This is the moving table of a nanopositioning stage. Low mass matters most, since it sets the resonance. Datum: centre of the load face, z up, travel along y.
- Load face: 3 mm holes at (0, 0), (±16, 0), (0, ±16); M3 threads 5 mm long at (−16, −16), (16, 16); 6 mm passages at (16, −16), (−16, 16).
- Held only by a steel bar on the left, its top at z = −3.6: sunk M3 countersunk screws at (−21, ±21), (−14, ±22), and 2 mm dowels at (−23, ±16) standing 1.8 mm proud.
- Fixed steel elsewhere is also at z = −3.6; the plate may sink 0.2 mm towards it. Bar and fixed steel end at y = 26, and are open round (−16, −16), (16, 16), 6.6 mm across.
- Fixed 3 mm pins at (22.3, ±16), 2.2 mm proud, must stop it at ±0.2 mm.
- A sensor target hangs at y = 28.6, z = −6.2, on two M2 screws at x = ±7, with a 5 mm keyway.
- A fixed housing starts at y = 31.4; below z = −3.6 its sides, outside x = ±19, start at y = 26.4.
- Carries 100 N; dry lab; 100 a year.

Every gram here lowers the resonance, so the plate is 6061 aluminium, about a third the weight of steel. It is milled from below to a 0.9 mm skin, with a 1.4 mm rim and ribs along the hole grid. Pocket corners are rounded wide round the holes and screw seats, to leave metal where load enters.

The plate is 3.2 mm thick at the edge. A land 0.4 mm high touches the left bar only, so the rest floats clear of the fixed steel. Bosses of 5.5 mm give the M3 threads their 5 mm. Blind holes of 3.4 mm round the fixed pins leave 0.2 mm each way, which makes the stop without another part.

At the rear, a rib 3 mm deep brings the target's seat down to z = −6.2, and a 4.96 mm key locates it sideways. The rear edge at y = 31 leaves 0.4 mm to the housing, twice the stop travel.

The model, in build123d:

```python
"""Top plate. The load face is z = 0."""

from build123d import *

WIDTH = 52
CORNER = 5
PLATE, GAP = 3.2, 0.4
HALF = WIDTH / 2
TABLE_REAR = 31
BODY_Z = PLATE + GAP
BOND = 0.04  # play of a bonded or keyed seat
EDGE_DISTANCE = 1.5  # diameters, from a plate's dowel to its bar's sides and from a table screw to a pocket
PITCH = 16
APERTURE_D, PIN_D, FIXING_D, PASSAGE_D = 3, 3, 3.2, 6
PIN_HOLES = [(PITCH, 0), (0, PITCH), (-PITCH, 0), (0, -PITCH)]
LOAD_THREADS = [(-PITCH, -PITCH), (PITCH, PITCH)]
FIXING_HOLES = [(PITCH, -PITCH), (-PITCH, PITCH)]
LOAD_THREAD_L, BOSS_D = 5, 5.5  # inner bosses give the threads their length
M3, M2, M1_6 = 3, 2, 1.6
TAP_DRILL = {M3: 2.5, M2: 1.6, M1_6: 1.25}
BASE_SCREWS = [(21, -21), (14, -22), (14, 22), (21, 21)]
TABLE_SCREWS = [(-x, y) for x, y in BASE_SCREWS]
HEAD_H = 1.7
SCREW_SUNK = 0.7
RECESS_D = 6
RECESS_DEPTH = SCREW_SUNK + HEAD_H - (RECESS_D - M3) / 2
LAND_INSET, LAND_X, LAND_Y = 1, (12, 22), (12.6, 24.3)
DOWEL_D = 2
DOWEL_PLAY = 0.02
SOCKET_DEPTH, REAM_STOCK, REAM_RUNOUT, MOUTH = 2, 0.2, 0.5, 0.2  # their blind, reamed holes
BASE_DOWELS = [(HALF - EDGE_DISTANCE * DOWEL_D, side * PITCH) for side in (-1, 1)]
TABLE_DOWELS = [(-x, y) for x, y in BASE_DOWELS]
STOP_D = 3
STOP_TRAVEL = 0.2
STOP_PINS = [(22.3, side * PITCH) for side in (-1, 1)]
SKIN, RIM, GRID_RIB, POCKET_R, NODE_R, PASSAGE_NODE_R = 0.9, 1.4, 1.4, 2.2, 4.5, 7
PASSAGE_R = 3.3
TARGET_Y = 28.6
TARGET_T = 4
TARGET_W = 18
RIB_H = 3
KEY_W = 5
KEY_H = 0.8
TARGET_SCREW_X = 7
M2_TAPPED, M2_DRILLED = 4.2, 4.9
ON = (Align.CENTER, Align.CENTER, Align.MIN)
UNDER = (Align.CENTER, Align.CENTER, Align.MAX)


def outline(*corners):
    """A polygon of corners (x, y) or (x, y, radius), counter-clockwise."""
    with BuildSketch(mode=Mode.PRIVATE) as sketch:
        Polygon(*[c[:2] for c in corners], align=None)
        for x, y, radius in (c for c in corners if len(c) == 3):
            fillet(sketch.vertices().sort_by_distance((x, y, 0))[0], radius)
    return sketch.sketch


def plate_outline(rear):
    return outline((-HALF, rear), (-HALF, CORNER - HALF), (CORNER - HALF, -HALF), (HALF - CORNER, -HALF), (HALF, CORNER - HALF), (HALF, rear))


def land_outline():
    """The raised land, drawn for a bar on the right; the plate turns it half round, onto the left bar."""
    edge = HALF - LAND_INSET
    bevel = CORNER - LAND_INSET
    rear = [(edge, LAND_Y[1] - bevel), (edge - bevel, LAND_Y[1]), (LAND_X[0], LAND_Y[1]), (LAND_X[0], LAND_Y[0], 4), (LAND_X[1], LAND_Y[0], 2.5)]
    return outline(*rear, *[(x, -y, *r) for x, y, *r in reversed(rear)])


def tapped_hole(d, tapped, drilled):
    """A blind tapped hole, from z = 0 downward."""
    with BuildPart(mode=Mode.PRIVATE) as hole:
        Cylinder(d / 2, tapped, align=UNDER)
        Cylinder(TAP_DRILL[d] / 2, drilled, align=UNDER)
    return hole.part


def reamed_hole(d, depth):
    """A blind reamed hole with a lead-in, from z = 0 downward."""
    with BuildPart(mode=Mode.PRIVATE) as hole:
        Cone(d / 2, d / 2 + MOUTH, MOUTH, align=UNDER)
        Cylinder(d / 2, depth, align=UNDER)
        Cylinder(round(d - REAM_STOCK, 1) / 2, depth + REAM_RUNOUT, align=UNDER)
    return hole.part


def screw_recess():
    """A sunk 90 degree seat for DIN 7991 M3, from z = 0 downward."""
    with BuildPart(mode=Mode.PRIVATE) as recess:
        Cylinder(RECESS_D / 2, RECESS_DEPTH, align=UNDER)
        with Locations((0, 0, -RECESS_DEPTH)):
            Cone(FIXING_D / 2, RECESS_D / 2, (RECESS_D - FIXING_D) / 2, align=UNDER)
        Cylinder(FIXING_D / 2, BODY_Z, align=UNDER)
    return recess.part


def table_pockets():
    """The cells between the ribs of the top plate; their corners keep clear of the holes, the screw seats, the bosses and the land."""
    near, far, beyond, rim = GRID_RIB / 2, PITCH - GRID_RIB / 2, PITCH + GRID_RIB / 2, HALF - RIM
    left, pad, short = RIM / 2 - LAND_X[1], max(x for x, _ in TABLE_SCREWS) + EDGE_DISTANCE * M3, LAND_Y[0] - RIM / 2

    def cell(x0, x1, y0, y1, *radii):
        return outline(*[(x, y, r) for (x, y), r in zip(((x0, y0), (x1, y0), (x1, y1), (x0, y1)), radii)])

    r, n, p, end = POCKET_R, NODE_R, PASSAGE_NODE_R, TARGET_Y - TARGET_T / 2 - RIM / 2
    return [
        cell(near, far, near, far, n, n, n, n), cell(-far, -near, near, far, n, n, n, p),
        cell(-far, -near, -far, -near, p, n, n, n), cell(near, far, -far, -near, n, p, n, n),
        cell(pad, -near, beyond, end, r, n, r, r), cell(near, far, beyond, end, n, n, r, r),
        cell(pad, -near, -rim, -beyond, r, r, n, r), cell(near, short, -rim, -beyond, r, r, r, n),
        cell(beyond, rim, near, short + 1, n, r, r, r), cell(beyond, rim, -short, -near, r, r, r, n),
        cell(left, -beyond, near + r, short, r, r, r, r), cell(left, -beyond, -short, -near - r, r, r, r, r),
        cell(beyond, rim, PITCH + PASSAGE_R, TABLE_REAR - RIM, r, r, r, r)]


with BuildPart() as plate:
    extrude(plate_outline(TABLE_REAR), -PLATE)
    extrude(land_outline().rotate(Axis.Z, 180), -BODY_Z)
    for pocket in table_pockets():
        extrude(Pos(0, 0, -SKIN) * pocket, -BODY_Z, mode=Mode.SUBTRACT)
    with Locations((0, TARGET_Y, -PLATE - RIB_H)):
        Box(TARGET_W, TARGET_T, RIB_H, align=ON)
        Box(KEY_W - BOND, TARGET_T, KEY_H, align=UNDER)
        with GridLocations(2 * TARGET_SCREW_X, 0, 2, 1):
            add(tapped_hole(M2, M2_TAPPED, M2_DRILLED), rotation=(180, 0, 0), mode=Mode.SUBTRACT)
    with Locations(*LOAD_THREADS):
        Cylinder(BOSS_D / 2, LOAD_THREAD_L, align=UNDER)
        Hole(M3 / 2)
    with Locations(*PIN_HOLES):
        Hole(PIN_D / 2)
    with Locations(*FIXING_HOLES):
        Hole(PASSAGE_D / 2)
    Hole(APERTURE_D / 2)
    with Locations(*TABLE_SCREWS):
        add(screw_recess(), mode=Mode.SUBTRACT)
    with Locations(*[(x, y, -BODY_Z) for x, y in TABLE_DOWELS]):
        add(reamed_hole(DOWEL_D + DOWEL_PLAY, SOCKET_DEPTH), rotation=(180, 0, 0), mode=Mode.SUBTRACT)
    with Locations(*[(x, y, -PLATE) for x, y in STOP_PINS]):
        add(reamed_hole(STOP_D + 2 * STOP_TRAVEL, SOCKET_DEPTH), rotation=(180, 0, 0), mode=Mode.SUBTRACT)

result = plate.part
```
